In a cleaning tank 450 mm wide inside, a long basket must come to rest with its flat underside 60 mm above the floor, on two supports that stand across the tank. The basket is 300 mm wide, weighs up to 30 kg loaded, and is lowered by a hoist that may be 15 mm off centre; once down, it should have no more than about 2 mm of play each side. Liquid at up to 95 °C must flow freely along the floor beneath, heater rods end 15 mm from one face of the support, and 160 are needed a year.

Carrying and centring can be done by one flat profile, so this is a single 4 mm plate of stainless 304, laser cut and welded upright to the tank floor. It needs no folding, and its thickness keeps it clear of the heater rods.

The seat is 60 mm high and 304 mm wide, which gives the basket 2 mm each side. Horns rise to 100 mm at both ends. Their inner edges slope out to 336 mm apart, so a basket 18 mm off centre still slides in.

Below the seat the plate is cut away to 30 mm height, leaving two feet 60 mm wide. Liquid and dirt pass through the arch. The remaining 30 mm bridge carries half the basket, 147 N: over 240 mm that is 8.8 N m on a section modulus of 600 mm³, or 15 MPa.

The part in CadQuery (millimetres):

```python
"""Basket rest, drawn lying flat: X runs across the tank, and Y is the height above its floor.

REST_Z is counted from the underside of the floor, which is SHEET thick.
"""

import cadquery as cq

SHEET = 2
REST_Z = 62
REST_THICK = 4
BASKET = (2200, 300, 70)

seat, top = BASKET[1] / 2 + 2, REST_Z - SHEET
side = [(130, 0), (190, 0), (190, top + 40), (seat + 16, top + 40), (seat, top + 12), (seat, top)]

piece = (
    cq.Workplane("XY")
    .polyline(side + [(-x, y) for x, y in side[::-1]] + [(-110, 30), (110, 30)])
    .close()
    .extrude(REST_THICK)
    .edges("|Z").edges(">Y").fillet(3)
    .edges("|Z").edges(cq.selectors.BoxSelector((-111, 29, -1), (111, 31, REST_THICK + 1))).fillet(10)
)

result = piece
```
